A rover's four steered wheels each hang from a vertical steering shaft by a leg, with the steering axis through the wheel's centre. From that centre, the shaft's 20 mm end face looks down at 66.5 mm height, with an M6 thread on its axis and two 3 mm dowels, 3 mm proud, 7 mm inboard and outboard; the motor's fixed disc faces inboard at 44 mm, with M4 threads 24 and 32 mm up and 6 mm to each side, dowels on the centreline 24 and 33 mm up, and a motor opening of 16.25 mm radius. The tyre's radius is 55 mm, a seal hangs down to 67 mm, links pass 54 mm from the axis, a 4 mm stop pin must stand 21 mm inboard of it, and knocks reach 125 N upward and 100 N sideways at the ground; build four a year.

The leg has to pass over the tyre and down behind it, so it is an angle, milled on its side from 6061-T6. The top arm lies between 58 and 66.5 mm: 3 mm above the tyre and 0.5 mm below the seal. A 3.3 mm screw head wouldn't fit in that gap, so it sinks into an 11 mm counterbore of the same depth.

The upright is 22 mm wide and 8 mm thick. It ends 19 mm above the axle, clear of the motor's opening. At the upper screw row a knock gives 125 x 48 + 100 x 87 = 14.7 N m. With the holes taken out, 10 mm of width is left, which means 138 MPa at most against a yield of about 270.

The inside corner has a 5.5 mm radius. The outside one has 13.5 mm, which keeps the metal even round the bend. Dowel holes are 3.02 mm, so the leg slides on by hand and still can't turn on the shaft.

CAD program (build123d, mm):

```python
"""Corner leg."""

from build123d import *

DOWN = (Align.CENTER, Align.CENTER, Align.MAX)
CUT = Mode.SUBTRACT
CLEAR = {2: 2.4, 3: 3.4, 4: 4.5, 5: 5.5, 6: 6.6, 8: 8.5}  # clearance holes
DRILL_POINT = 0.3  # height of a 118 degree point, in diameters
DOWEL_PROUD = 3
DOWEL_SLIP = 3.02
WHEEL_R = 55
DISC_Z = -44
LEG_W, LEG_T, LEG_END = 22, 8, 19  # the leg ends this far above the axle
LEG_SCREWS, LEG_DOWELS = [(x, y) for y in (24, 32) for x in (-6, 6)], [(0, 24), (0, 33)]
ARM_Z0, ARM_Z1, ARM_NOSE, ARM_FILLET, STOP_PIN, STOP_PIN_R = 113, 121.5, 12, 5.5, 4, 21
ARM_M, ARM_CBORE, ARM_DOWELS = 6, (11, 3.3), [(7, 0), (-7, 0)]  # one screw clamps the leg to the shaft's end, which stays shut to 24 N m


def facing(point, normal):
    """A place on a face, with z out of the metal."""
    return Plane(origin=point, z_dir=normal).location


def drilled(d, depth):
    """A blind hole that ends in the drill's point, at each active location."""
    Cylinder(d / 2, depth, align=DOWN, mode=CUT)
    with Locations((0, 0, -depth)):
        Cone(0, d / 2, DRILL_POINT * d, align=DOWN, mode=CUT)


def bored(d, depth, lead=0.0):
    """A flat-bottomed or through hole, with a lead-in if it is a seat."""
    Cylinder(d / 2, depth, align=DOWN, mode=CUT)
    if lead:
        Cone(d / 2, d / 2 + lead, lead, align=DOWN, mode=CUT)


back, under, top = DISC_Z - LEG_T, ARM_Z0 - WHEEL_R, ARM_Z1 - WHEEL_R
with BuildPart() as leg:
    with BuildSketch(Plane.XZ) as side:
        Polygon((back, LEG_END), (DISC_Z, LEG_END), (DISC_Z, under), (ARM_NOSE, under), (ARM_NOSE, top), (back, top), align=None)
        fillet(side.vertices().sort_by_distance((DISC_Z, under))[0], ARM_FILLET)
        fillet(side.vertices().sort_by_distance((back, top))[0], ARM_FILLET + LEG_T)
    extrude(amount=LEG_W / 2, both=True)
    with Locations(facing((0, 0, under), (0, 0, -1))):
        bored(CLEAR[ARM_M], top - under)
        bored(*ARM_CBORE)
    with Locations(*[(x, y, top) for x, y in ARM_DOWELS]):
        drilled(DOWEL_SLIP, DOWEL_PROUD + 1)
    with Locations((-STOP_PIN_R, 0, top)):
        bored(STOP_PIN, top - under)
    for d, points in ((CLEAR[4], LEG_SCREWS), (DOWEL_SLIP, LEG_DOWELS)):
        with Locations(*[facing((back, y, z), (-1, 0, 0)) for y, z in points]):
            bored(d, LEG_T)

result = leg.part
```
